- Its job is to interrupt a light barrier at one angle, which tells a robot's turntable where home is.
- Datum: the turning axis and the flat underside of the turntable's belt pulley.
- The underside is free from 58 to 79 mm radius and has two M3 threads at 66 mm, 6 mm to each side of the flag's middle line.
- The pulley's bearing lies 4 mm below that underside. At the threads' radius, its ring stands still while the flag turns.
- The barrier's slot is 5 mm high, with its middle 0.75 mm below the underside. It spans 85.8 to 94.8 mm radius and is open toward the axis.
- The turntable swings 135° each way at up to 150°/s. The flag touches nothing and carries only its own weight.
- Cleanroom air; 120 a year.

Only 4 mm separate the pulley from the standing bearing ring, and flag and screw heads must share them. Sheet of 1.5 mm with M3 button heads of 1.65 mm takes 3.15 mm and leaves 0.85 mm free. With sheet of 2.5 mm, the heads would touch the ring.

Flat against the pulley, the sheet also lies in the middle of the barrier's slot, with 1.75 mm above and below.

The root is 22 mm wide, for two screws 12 mm apart that keep the flag from swivelling. It starts at 60 mm radius, 2 mm outside the pulley's hub. From 73 to 80 mm it narrows to a tongue 8 mm wide. The tongue ends at 94 mm, so it reaches 8.2 mm into the slot and stays 0.8 mm short of its bottom.

It is laser-cut from stainless 304 and tumbled, with 1 mm corners. No coating is needed.

CAD program (build123d, mm):

```python
"""Turn flag."""

from build123d import *

def grid(firsts, seconds):
    return [(a, b) for a in firsts for b in seconds]


def both(half, middle=0):
    return (middle - half, middle + half)


CLEARANCE = {3: 3.4, 4: 4.5, 5: 5.5, 6: 6.6, 8: 9}
COUNTERBORE = {3: 6.5, 4: 8, 5: 9.5, 6: 11}
SHEET_T = 1.5
TURN_FLAG_TIP = 94
TURN_FLAG_SCREWS = grid([66], both(6))
HIGH = (Align.CENTER, Align.CENTER, Align.MAX)
CUT = Mode.SUBTRACT


def top(z, points=((0, 0),)):
    return [Pos(x, y, z) for x, y in points]


def drill(places, d, depth):
    with Locations(*places):
        Cylinder(d / 2, depth, align=HIGH, mode=CUT)


def clear(places, m, depth, sunk=0):
    """Clearance holes, counterbored so deep if sunk."""
    drill(places, CLEARANCE[m], depth)
    if sunk:
        drill(places, COUNTERBORE[m], sunk)


def outline(points, plane=Plane.XY, radius=0):
    """A polygon's sketch. A third number rounds that corner; radius rounds the others."""
    flat = [p[:2] for p in points]
    turning = sum(a[0] * b[1] - b[0] * a[1] for a, b in zip(flat, flat[1:] + flat[:1]))
    with BuildSketch(plane) as sketch:
        Polygon(*(flat if turning > 0 else flat[::-1]), align=None)
        for x, y, *own in points:
            if r := own[0] if own else radius:
                fillet(sketch.vertices().sort_by_distance((x, y, 0))[0], r)
    return sketch.sketch


half = [(60, 11), (73, 11), (80, 4), (TURN_FLAG_TIP, 4)]
with BuildPart() as flag:
    extrude(outline(half + [(x, -y) for x, y in half[::-1]], radius=1), -SHEET_T)
    clear(top(0, TURN_FLAG_SCREWS), 3, SHEET_T)

result = flag.part
```
